A drone's hull has a round service opening underneath, 266 mm across. Its cover also carries sockets and antennas. x points to the tail, from the opening's centre.

- Twelve posts end flush on the cover's inner face, with M4 threads at (±27, ±105), (±27, ±124) and (±117, ±45).
- Landing gear and payload rails bolt to the same posts from outside. Their feet cover the strips |x| = 15 to 35 and 100 to 126. Landing loads pass straight through to the posts.
- A foam ring, 134.5 to 138.5 mm in radius, seals against the hull.
- Antennas on 6 mm stems at (-62, ±100) and (80, -56); a switch on a 6 mm bush at (50, 113); a 12 mm socket at (-80, -56).
- Water must drain, and a barometer inside must feel outside pressure.
- 40 a year; light rain.

The posts carry the landing gear, so this cover is only squeezed between post and foot and has little to bend it. That allows 0.8 mm sheet. I take 6061, laser-cut and anodised, because it stands in the wet.

It is a plain disc of 280 mm diameter, which covers the foam ring and leaves 1.5 mm outside it. Twelve 4.5 mm holes take the M4 screws. Stems and bush get 6.2 mm holes, the socket 12.2 mm.

Drainage and pressure share one feature: two groups of four slots, each 70 x 3 mm, about 1,660 mm² in all. They are centred at x = ±60, which keeps them between the two sets of feet, so no bracket covers them.

The price of thin sheet is a soft rim. The longest stretch of foam between screws is about 135 mm, so the ring keeps out splashes and does not make a pressure seal.

CAD program (CadQuery, mm):

```python
"""Belly plate. The cover of the hull's service opening. Its slots drain the hull and give the barometer the outside pressure."""

import cadquery as cq

CLEAR = {3: 3.4, 4: 4.5, 5: 5.5}  # clearance holes
BELLY_R, BELLY_T = 140, 0.8
VENT_X, VENTS, VENT_PITCH, VENT_L, VENT_W = 60, 4, 8, 70, 3
BRIDGE_SCREWS = [(x, y) for x in (-27, 27) for y in (-124, -105, 105, 124)]
HANGER_SCREWS = [(x, y) for x in (-117, 117) for y in (-45, 45)]
PILLARS = BRIDGE_SCREWS + HANGER_SCREWS
ANTENNAS = [(-62, 100), (-62, -100), (80, -56)]  # command, telemetry and video
SWITCH_AT = (50, 113)
OUTLET_AT = (-80, -56)

vents = [(x + (i - (VENTS - 1) / 2) * VENT_PITCH, 0) for x in (-VENT_X, VENT_X) for i in range(VENTS)]

plate = (
    cq.Workplane("XY")
    .circle(BELLY_R)
    .extrude(BELLY_T)
    .faces(">Z")
    .workplane(origin=(0, 0, 0))
    .pushPoints(PILLARS)
    .hole(CLEAR[4])
    .pushPoints(ANTENNAS + [SWITCH_AT])
    .hole(6.2)
    .pushPoints([OUTLET_AT])  # GX12
    .hole(12.2)
    .pushPoints(vents)
    .slot2D(VENT_L, VENT_W, 90)
    .cutThruAll()
)

result = plate
```
